Three cross members tie the front and rear pairs of posts in a lifting tower. The posts are 60 mm square with their axes 980 mm apart. Two members go at the top, under a flat plate that rests on them and on the posts. The third is near the floor between the front posts.

A belt hoist hangs from the front top member and is held down by the low one. Its pull acts 180 mm in front of the member's axis. The hoist's peak is 1.4 kN; allow 2.8 kN at mid-length to cover belt tension. Sag slackens the belts, so keep the member's own bending under 1 mm. Hosed down daily. Three are needed a year.

Between the posts' faces there is 980 - 60 = 920 mm. The worst member takes 2.8 kN at its middle, which is 644 N m, and is twisted as well, because the pull is 180 mm off its axis.

A closed section resists both. Box tube of 60 x 60 x 3 mm has a section modulus of 12,380 mm³: 52 MPa in bending. Each end takes half the twist, 252 N m, for a shear stress of 13 MPa. It sags 0.63 mm. A 40 x 40 x 2 mm tube would sag 3.2 mm.

The 60 mm width also brings its faces flush with the posts, so plates can be welded across both. All three are cut alike, although the rear one is loaded less. They are plain square cuts in 304 tube, closed at both ends by the posts once welded.

The part in build123d (millimetres):

```python
"""Tower beam."""

from build123d import *

def either(half, middle=0):
    return [middle - half, middle + half]


TUBE_60, TUBE_50, TUBE_40, TUBE_30, TUBE_20 = (60, 60, 3), (50, 50, 2.5), (40, 40, 2), (30, 30, 2), (20, 20, 1.5)
HALF_60, HALF_50, HALF_40, HALF_30, HALF_20 = (tube[0] / 2 for tube in (TUBE_60, TUBE_50, TUBE_40, TUBE_30, TUBE_20))
LINE_X = 540
TOWER_X = either(490, LINE_X)
TOWER_W = TOWER_X[1] - TOWER_X[0]


def box_section(tube):
    width, height, wall = tube
    with BuildSketch() as section:
        RectangleRounded(width, height, wall)
        Rectangle(width - 2 * wall, height - 2 * wall, mode=Mode.SUBTRACT)
    return section.sketch


with BuildPart() as piece:
    extrude(box_section(TUBE_60), TOWER_W - 2 * HALF_60)

result = piece.part
```
